Grinding wheels are never quite even, so three small movable masses on the wheel's flange must cancel up to 10,000 g·mm between them. They travel in a ring-shaped T-groove of 230 mm mean diameter. Measured from its floor, the groove is 19 mm wide up to 4 mm, then 12 mm wide up to the flange's face at 8 mm; a 22 mm round opening lets them in.

A guard leaves 13 mm free above that face. The fitter shifts and locks them from the front with a hexagon key. The wheel turns at 1,650 rpm in a spray of oil. With three on each machine, we need 180 a year.

Shaped as a round stepped button, it can be turned and parted from C45 bar in one go, and it slides round the curved groove without catching.

The foot is 18 mm across and 3.5 thick, and it passes the 22 mm opening. An 11.5 mm neck rises through the throat to a 28 mm disc, which carries most of the mass and ends 8 mm above the flange, inside the 13 allowed.

An M6 set screw goes through the middle. Turned down on the groove's floor, it jacks the foot up against the lips and locks it; slackened, the weight slides. At the 22 mm opening there are no lips, and the screw would only push the foot out. So the fitter must never lock a weight there: its centre stays at least 11 + 9 = 20 mm from the opening's centre.

It weighs 43 g, which is 43 × 115 = 4,900 g·mm. Three set side by side give about 14,500, enough for the worst wheel. If the pull must point at the opening, two go on one side of it and one on the other, at 10, 24 and 35 degrees, and still give over 13,000. At speed, with its screw, it pulls outward with 0.045 × 173² × 0.115 = 155 N. The groove's side wall takes that, so the screw only has to stop it creeping round.

The model, in CadQuery:

```python
"""Balancing weight."""

import cadquery as cq

BALANCE = dict(throat=12, head=19, head_h=4, floor=8, d=28, h=8, screw=(6, 16))  # T-groove and weights

b = BALANCE
weight = (
    cq.Workplane("XY", origin=(0, 0, 0.5))
    .circle((b["head"] - 1) / 2)
    .extrude(b["head_h"] - 0.5)
    .faces(">Z")
    .workplane()
    .circle((b["throat"] - 0.5) / 2)
    .extrude(b["floor"] + 0.5 - b["head_h"])
    .faces(">Z")
    .workplane()
    .circle(b["d"] / 2)
    .extrude(b["h"] - 0.5)
    .faces(">Z")
    .edges()
    .chamfer(1)
    .faces(">Z")
    .workplane()
    .hole(b["screw"][0])
)

result = weight
```
